- The fixed end of an energy chain has to be held above a moving steel plate, 15 mm thick.
- The chain's end link is 60 mm high. Its middle is 300 mm above the plate.
- The link has M6 threads in its 8 mm wall, on a 32 mm square about that middle, and lies flat against the mast.
- Each plate carries two masts. On the link's side, the foot of one reaches 4 mm past the plate's edge, and that of the other stands 2 mm from a terminal box.
- Allow 200 N sideways at the link, from the chain's weight and its starts and stops.
- Indoors, above a plasma cutting cell, with some dust.
- 80 a year.

A 60 × 10 mm flat bar would bend 1.7 mm under the 200 N, so I choose a closed section: 60 × 60 × 4 mm square tube in S235, sawn to 330 mm and welded to the plate. At its foot, 200 N × 300 mm gives about 4 MPa, and the top moves only some 0.02 mm. The foot is welded on three sides and not on the link's, where one mast overhangs the plate and the other has no room for a bead beside the terminal box. With a 3 mm throat, these three welds see about 13 MPa, which is still little.

The 60 mm face backs the link over its full height, with the tube's end level with the link's. Four 6.6 mm holes go through both walls on the 32 mm square, centred 30 mm below the top. M6 screws pass right through the tube into the link's own threads, so no nut has to be held inside.

The model, in CadQuery:

```python
"""Chain mast."""

import cadquery as cq

CLEARANCE = {3: 3.4, 4: 4.5, 5: 5.5, 6: 6.6, 8: 9, 10: 11, 12: 13.5}
CHAIN_END = 60
CHAIN_SCREWS = 32
POST = 60
POST_WALL = 4
CHAIN_MAST = 330


def rounded(width, height, r, length):
    return cq.Workplane("XY").rect(width, height).extrude(length).edges("|Z").fillet(r)


def box_tube(width, height, wall, length):
    return rounded(width, height, 1.5 * wall, length).cut(
        rounded(width - 2 * wall, height - 2 * wall, 0.5 * wall, length)
    )


def chain_post_holes(length):
    """Across the tube, near its end."""
    return cq.Workplane("YZ", origin=(POST / 2, 0, length - CHAIN_END / 2))


length = CHAIN_MAST

post = (
    box_tube(POST, POST, POST_WALL, length)
    .copyWorkplane(chain_post_holes(length))
    .rarray(CHAIN_SCREWS, CHAIN_SCREWS, 2, 2)
    .hole(CLEARANCE[6], POST)
)

result = post
```
